Body of a 2.6 kg four-wheeled lunar rover. Three a year. Datum: centre of the top plane, z up, front -y, mm.

- Four drives at y ±96, z -88.5, axes 2.5° down outward, outer seats 167 apart. Each has a 24 nose and four 5 pillars on 30 x 17 passing through, and a 38 x 26 plate inside. A fall puts 240 N on each wheel, 32.5 outboard.
- Hold-down frame, lowered in, 146 wide: M4 at x ±63, y 41 and 61; x ±67, y -100; all z -19.2. Launch: 1,080 N, any axis.
- Battery: M3 at x ±60, y -66 and 2, z -98.
- Lid 164 x 239: M2 at x ±77.5, y ±27.5, ±82.5; y ±115, x ±19.5, ±58.5.
- Camera barrels of 20.6 at z -21: front x 0, rear x 45. Each has a 32 flange inside, held by three M1.6 on a 26 circle, one straight below the barrel.
- Rear, x/z: bracket M2.5 3/-46, -30/-35, -30/-73; 12 switch -60/-30; 6 cable hole -15/-76; 2.4 GHz antenna inside, 45/-66.

The body needs an inward flange for the lid, many local seats and a wall that passes radio, and there are only three. Sintering PA12 gives all this in one piece without a mould.

It is a box of 250 x 175 x 105 mm with 1.5 mm walls, drafted 2.5 degrees, so the drives sit square to the walls. The 147 x 221 mm mouth lets the hold-down frame pass.

Nylon is soft, so the load paths are built up. Ledges 9 mm thick carry the rear M4 inserts, and 7 mm struts lead their side load into the floor. Over each ledge the frame flares into a haunch as thick as the strut. Two further frames carry the battery.

At each drive the wall is 2.7 mm thick. A nest round the inner plate, with 0.5 mm of play, leads the wheel's 240 N x 32.5 mm = 7.8 N m into floor and end wall.

Holes for the drives have 0.2 mm of play a side, for the print's tolerance.

The part in build123d (millimetres):

```python
"""Shell. z = 0 lies 180 below the brief's datum, so the top plane is at z = 180."""

import math
from build123d import *

LENGTH, WIDTH, HEIGHT = 250, 175, 105  # at the top
BELLY = 75
TOP = BELLY + HEIGHT
DRAFT = 2.5
LEAN = math.tan(math.radians(DRAFT))
CORNER_R, EDGE_R = 5, 4
WALL = 1.5
FLANGE_T = 2.5  # inward flange under the lid
MOUTH_W, MOUTH_L, MOUTH_R = 147, 221, 6
RIB_T, RIB_H, KNEE_W, KNEE_H = 2, 5, 9, 25  # frames that carry battery and hold-down in the nylon
STRUT_W = 7  # two struts lead the launch's side load from the ledges into the floor
BOSS_D = 8
BREAK = 0.3  # lead-in chamfers and broken edges
CLEAR = {1.6: 1.8, 2: 2.2, 2.5: 2.7, 3: 3.4, 4: 4.3, 5: 5.5}
HEAD = {1.6: 3, 2: 3.8, 2.5: 4.5, 3: 5.5, 4: 7}
INSERT_L = {2: 4, 2.5: 4, 3: 5, 4: 8}
LID_W = 164
LID_L = 239
RIM_T = 1.5
LID_Z = TOP + RIM_T
SCREW_INSET, SIDE_PITCH, END_PITCH = 4.5, 55, 39
LID_SCREWS = [(s * (LID_W / 2 - SCREW_INSET), (k - 1.5) * SIDE_PITCH) for s in (-1, 1) for k in range(4)]
LID_SCREWS += [((k - 1.5) * END_PITCH, s * (LID_L / 2 - SCREW_INSET)) for s in (-1, 1) for k in range(4)]
PORT_Y = 51
WHEELBASE = 192
AXLE_Z = 91.5
CORNERS = {"front left": (1, -1), "front right": (-1, -1), "rear left": (1, 1), "rear right": (-1, 1)}
PAD_T, BED, PILLAR_D = 2.7, 0.3, 5  # the wall at a drive, the epoxy behind it, and the motor plate's pillars through both
PILLAR_H = PAD_T + BED
MOUNT_W, MOUNT_H, MOUNT_R, MOUNT_PITCH_X, MOUNT_PITCH_Y = 38, 26, 4, 30, 17
MOUNT_HOLES = [(s * MOUNT_PITCH_X / 2, t * MOUNT_PITCH_Y / 2) for s in (-1, 1) for t in (-1, 1)]
PLATE_T = 6.5
GEAR_Z = -PILLAR_H - PLATE_T
NEST_W, NEST_H, NEST_SHIFT, NEST_PLAY = 48, 34, 2, 0.5  # the nylon's rim round a motor plate, set off toward the end wall
NOSE_D = 24
WALL_PLAY = 0.2
CAMERA_D, CAMERA_Z, CAMERA_PCD, REAR_CAMERA_X = 21, TOP - 21, 26, 45
CAMERA_PAD_T = 4.5
CAMERA_FLANGE_D = 32
BRACKET_X = -15
BRACKET_Z = 127
BRACKET_HOLES = [(-18, 7), (15, 18), (15, -20)]
GROMMET_DROP, GROMMET_D = 23, 6
SWITCH_X = -60
SWITCH_Z = 150
SWITCH_PAD_T = 3
SWITCH_D = 12
STACK_Y, TRAY_Z = -32, BELLY + 7
POSTS = [(s * 60, t * 34) for s in (-1, 1) for t in (-1, 1)]
STRAP_T = 1
GAP_PAD_T = 2.5
GAP_PAD_SQUEEZE = 0.8
RAIL_TOP = LID_Z - (GAP_PAD_T - GAP_PAD_SQUEEZE) - STRAP_T  # top of the hold-down frame, which leaves room under the lid for a heat strap and a squeezed gap pad
BEAM_H = 18
BEAM_Z = RAIL_TOP - BEAM_H
LUG_X = 67
LUG_Y = -100
LUG_W = 11
BEAM_HOLES = [(s * 63, t * 10) for s in (-1, 1) for t in (-1, 1)]
LUG_HOLES = [(s * LUG_X, LUG_Y - PORT_Y) for s in (-1, 1)]
LEDGE_X, LEDGE_W, LEDGE_T, SHELF_T, SHELF_GUSSET_H = 57, 32, 9, 4, 26
DOWN = (Align.CENTER, Align.CENTER, Align.MAX)


def ring_of(pcd, count, start):
    return [(pcd / 2 * math.cos(a), pcd / 2 * math.sin(a)) for a in (math.radians(start + k * 360 / count) for k in range(count))]


CAMERA_HOLES = ring_of(CAMERA_PCD, 3, 30)


def wall_place(sx, sy, along, z):
    """A place on the outside of the wall that faces (sx, sy): z points out of it, y up it."""
    out = (WIDTH if sx else LENGTH) / 2 - (TOP - z) * LEAN
    origin = (sx * out, along, z) if sx else (along, sy * out, z)
    return Location(Plane(origin, x_dir=(-sy, sx, 0), z_dir=(sx, sy, -LEAN)))


AXLES = [wall_place(side, 0, end * WHEELBASE / 2, AXLE_Z) for side, end in CORNERS.values()]
CAMERAS = [wall_place(0, -1, 0, CAMERA_Z), wall_place(0, 1, REAR_CAMERA_X, CAMERA_Z)]
BRACKET = wall_place(0, 1, BRACKET_X, BRACKET_Z)
GROMMET = BRACKET * Pos(0, -GROMMET_DROP)
SWITCH = wall_place(0, 1, SWITCH_X, SWITCH_Z)
STACK, HOLD_DOWN, FLIP = Pos(0, STACK_Y), Pos(0, PORT_Y, BEAM_Z), Rot(0, 180, 0)


def section(*points, plane=Plane.XZ):
    """A closed outline; its points are (x, z) on XZ and (y, z) on YZ."""
    with BuildSketch(plane) as sketch:
        with BuildLine():
            Polyline(*points, close=True)
        make_face()
    return sketch.sketch


def tub(inset, top):
    """The drafted box, inset from the shell's outside, from the belly up to top."""
    with BuildPart() as box:
        for size, plane, mode in ((WIDTH, Plane.XZ, Mode.ADD), (LENGTH, Plane.YZ, Mode.INTERSECT)):
            side = [(size / 2 - inset - (TOP - z) * LEAN, z) for z in (BELLY + inset, top)]
            extrude(section(*side, *[(-u, z) for u, z in side[::-1]], plane=plane), LENGTH, both=True, mode=mode)
        fillet([e for e in box.edges() if abs(e.tangent_at().Z) > 0.9], CORNER_R - inset)
        faces = box.faces().sort_by(Axis.Z)
        fillet(faces[0].edges() + faces[-1].edges(), EDGE_R - inset)
    return box.part


def shell_room():
    """The room inside the shell, less its frames, pads, ledges and bosses"""
    half, floor = WIDTH / 2, BELLY + WALL
    with BuildPart() as room:
        add(tub(WALL, TOP - FLANGE_T))
        with BuildSketch(Plane.XY.offset(TOP)):
            RectangleRounded(MOUTH_W, MOUTH_L, MOUTH_R)
        extrude(amount=-2 * FLANGE_T)
        # three frames
        top, foot = half - WALL - RIB_H, half - WALL - RIB_H - (HEIGHT - WALL - RIB_H) * LEAN
        side = [(half, BELLY), (half, TOP), (top, TOP), (foot + KNEE_H * LEAN, floor + RIB_H + KNEE_H), (foot - KNEE_W, floor + RIB_H)]
        frame = side + [(-x, z) for x, z in side[::-1]]
        for y in (STACK_Y + POSTS[0][1], STACK_Y + POSTS[1][1], PORT_Y):
            extrude(section(*frame, plane=Plane.XZ.offset(-y)), RIB_T / 2, both=True, mode=Mode.SUBTRACT)
        # ledges for the hold-down beam, each on two gussets
        for s in (-1, 1):
            with Locations((s * (LEDGE_X + half) / 2, PORT_Y, BEAM_Z)):
                Box(half - LEDGE_X, LEDGE_W, LEDGE_T, align=DOWN, mode=Mode.SUBTRACT)
            gusset = [(s * LEDGE_X, BEAM_Z - LEDGE_T), (s * half, BEAM_Z - LEDGE_T), (s * half, BELLY), (s * foot, BELLY)]
            for y in (PORT_Y - (LEDGE_W - RIB_T) / 2, PORT_Y + (LEDGE_W - RIB_T) / 2):
                extrude(section(*gusset, plane=Plane.XZ.offset(-y)), RIB_T / 2, both=True, mode=Mode.SUBTRACT)
            strut = [(s * (LEDGE_X + STRUT_W), BEAM_Z - LEDGE_T / 2), (0, floor - 1), (-s * STRUT_W, floor - 1), (-s * STRUT_W, floor + 1), (s * LEDGE_X, BEAM_Z - 1)]
            extrude(section(*strut, plane=Plane.XZ.offset(-PORT_Y)), STRUT_W / 2, both=True, mode=Mode.SUBTRACT)
            # over the ledge the lid's side load bends the frame, which flares there into a haunch as thick as the strut
            haunch = [(s * MOUTH_W / 2, BEAM_Z - 1), (s * half, BEAM_Z - 1), (s * half, TOP), (s * top, TOP)]
            extrude(section(*haunch, plane=Plane.XZ.offset(-PORT_Y)), STRUT_W / 2, both=True, mode=Mode.SUBTRACT)
            # a shelf in each front corner, for a front lug of the hold-down frame
            inner, back = LUG_X - LUG_W / 2, LUG_Y + LUG_W / 2
            with Locations((s * (inner + half) / 2, (back - LENGTH / 2) / 2, BEAM_Z)):
                Box(half - inner, back + LENGTH / 2, SHELF_T, align=DOWN, mode=Mode.SUBTRACT)
            with Locations((s * LUG_X, LUG_Y, BEAM_Z)):
                Cylinder(LUG_W / 2 - 0.3, LEDGE_T, align=DOWN, mode=Mode.SUBTRACT)
            gusset = [(s * LUG_X, BEAM_Z - 1), (s * half, BEAM_Z - 1), (s * half, BEAM_Z - SHELF_GUSSET_H), (s * LUG_X, BEAM_Z - LEDGE_T + 1)]
            extrude(section(*gusset, plane=Plane.XZ.offset(-LUG_Y)), RIB_T / 2, both=True, mode=Mode.SUBTRACT)
        with Locations(*AXLES):
            Box(MOUNT_W + 4, NEST_H, PAD_T, align=DOWN, mode=Mode.SUBTRACT)
        # a nest round each motor plate, level with its back, leads the wheel's moment in the fall into floor and end wall
        for place, (side, end) in zip(AXLES, CORNERS.values()):
            with BuildSketch(Plane(place)):
                with Locations((side * end * NEST_SHIFT, 0)):
                    Rectangle(NEST_W, NEST_H)
                RectangleRounded(MOUNT_W + 2 * NEST_PLAY, MOUNT_H + 2 * NEST_PLAY, MOUNT_R + NEST_PLAY, mode=Mode.SUBTRACT)
            extrude(amount=GEAR_Z, mode=Mode.SUBTRACT)
        with Locations(*CAMERAS):
            Cylinder(CAMERA_FLANGE_D / 2 + 1, CAMERA_PAD_T, align=DOWN, mode=Mode.SUBTRACT)
        with Locations(SWITCH):
            Cylinder(SWITCH_D / 2 + 4, SWITCH_PAD_T, align=DOWN, mode=Mode.SUBTRACT)
        with Locations(*[BRACKET * Pos(*at) for at in BRACKET_HOLES]):
            Cylinder(BOSS_D / 2, INSERT_L[2.5] + 1, align=DOWN, mode=Mode.SUBTRACT)
        with Locations(*[(x, y, TOP) for x, y in LID_SCREWS]):
            Cylinder(BOSS_D / 2 - 0.8, INSERT_L[2] + 2, align=DOWN, mode=Mode.SUBTRACT)
        with Locations(*[(x, STACK_Y + y, TRAY_Z) for x, y in POSTS]):
            Cylinder(BOSS_D / 2 + 1, TRAY_Z - BELLY, align=DOWN, mode=Mode.SUBTRACT)
    return room.part


def on_axles(z, holes=((0, 0),)):
    return [axle * Pos(x, y, z) for axle in AXLES for x, y in holes]


def on_cameras(z, holes=((0, 0),)):
    return [camera * Pos(x, y, z) for camera in CAMERAS for x, y in holes]


with BuildPart() as shell:
    add(tub(0, TOP))
    add(shell_room(), mode=Mode.SUBTRACT)
    with Locations(*AXLES):
        CounterSinkHole(NOSE_D / 2 + WALL_PLAY, NOSE_D / 2 + WALL_PLAY + BREAK, PAD_T + 1, 90)
    with Locations(*on_axles(0, MOUNT_HOLES)):
        Hole(PILLAR_D / 2 + WALL_PLAY, PAD_T + 1)
    with Locations(*[place * FLIP for place in on_cameras(-CAMERA_PAD_T)]):
        CounterSinkHole(CAMERA_D / 2, CAMERA_D / 2 + BREAK, CAMERA_PAD_T + 1, 90)
    with Locations(*on_cameras(0, CAMERA_HOLES)):
        CounterSinkHole(CLEAR[1.6] / 2, HEAD[1.6] / 2, CAMERA_PAD_T + 1, 90)
    for place, d in ((GROMMET, GROMMET_D), (SWITCH, SWITCH_D + 2 * WALL_PLAY)):
        with Locations(place):
            Hole(d / 2, SWITCH_PAD_T + 1)
    # seats for heat-set inserts, with room for the screws' tips
    seats = [(2, 7, [Pos(x, y, TOP) for x, y in LID_SCREWS]), (2.5, 6, [BRACKET * Pos(*at) for at in BRACKET_HOLES]),
             (4, LEDGE_T + 0.1, [HOLD_DOWN * Pos(*at) for at in BEAM_HOLES + LUG_HOLES]), (3, INSERT_L[3] + 0.8, [STACK * Pos(x, y, TRAY_Z) for x, y in POSTS])]
    for d, depth, places in seats:
        with Locations(*places):
            Cylinder((d + 1) / 2, INSERT_L[d], align=DOWN, mode=Mode.SUBTRACT)
            Cylinder(CLEAR[d] / 2, depth, align=DOWN, mode=Mode.SUBTRACT)

result = shell.part
```
